The control head of a robot is a shallow box of 1.2 mm steel on top of a mast. Its front is open for fitting the electronics, which leaves the box soft just where the mast's front wall meets it. This part stiffens that open edge and holds the removable cover.

From the head's centre, x across, y up the head:

- Band to be welded into: inside 245.6 x 167.6, corners R28.8.
- Mast: 86 wide, in the middle of the underside; its front wall meets the underside 4.1 to 5.6 behind the band's open edge.
- A forward push of 150 N at y = 70 presses about 610 N into the mast's front.
- Cover: M4 screws at x = ±116, y = ±51.5, tightened often.
- A touchscreen of 175 x 110, with plugs down to y = -65, and a bracket 226 wide between y = ±25 pass through from the front.

It is painted with the head. 200 a year.

The load arrives at the bottom, so the part is a U: a bar 18 mm high over the mast and two sides 9 mm wide that end above the upper cover screws.

Taken as a simple beam between the sides, the bar sees 305 N x 97 mm = 29,600 N mm. In 4 mm plate, 18 mm high, that is 137 MPa, which S235 bears. In the head's own 1.2 mm sheet it would be over 450 MPa.

The 4 mm also gives the M4 threads more than five turns, so the cover needs no nuts. The 9 mm sides are too narrow for a thread at x = 116, so each ends in a 14 mm lug. Lower down, the R30 inner corner leaves enough metal. The opening is 227 mm wide between the sides, which just lets the 226 mm bracket through. The lugs, 217 mm apart, lie above its path.

It is laser-cut; the threads are cut after welding, so that they keep their place.

The model, in CadQuery:

```python
"""Head frame. Stiffens the band's open edge over the mast, so that a push on the head goes into the mast; takes the cover's screws."""

import cadquery as cq

SKIN = 1.2
FIT_UP = 0.1  # gap at a seam before welding
HEAD_W = 248
HEAD_H = 170
HEAD_R = 30
HEAD_SCREWS = (232, 103)
FRAME_T, FRAME_BAR, FRAME_SIDE, FRAME_LUG = 4, 18, 9, 14

inset = SKIN + FIT_UP
width, bottom = HEAD_W - 2 * inset, inset - HEAD_H / 2
top = (HEAD_SCREWS[1] + FRAME_LUG) / 2

opening = (
    cq.Workplane("XY")
    .moveTo(0, (bottom + FRAME_BAR + top) / 2)
    .rect(width - 2 * FRAME_SIDE, top - bottom - FRAME_BAR)
    .extrude(FRAME_T)
    .edges("|Z").edges("<Y").fillet(HEAD_R)
)
lug_x = (width - FRAME_LUG) / 2
lugs = (
    cq.Workplane("XY")
    .pushPoints([(-lug_x, HEAD_SCREWS[1] / 2), (lug_x, HEAD_SCREWS[1] / 2)])
    .rect(FRAME_LUG, FRAME_LUG)
    .extrude(FRAME_T)
)

result = (
    cq.Workplane("XY")
    .moveTo(0, (bottom + top) / 2)
    .rect(width, top - bottom)
    .extrude(FRAME_T)
    .edges("|Z").edges("<Y").fillet(HEAD_R - inset)
    .cut(opening)
    .union(lugs)
    .edges("|Z").filter(lambda edge: edge.Center().y > 0).fillet(2)
    .faces(">Z").workplane(origin=(0, 0, FRAME_T))
    .rarray(*HEAD_SCREWS, 2, 2)
    .hole(4)  # M4
)
```
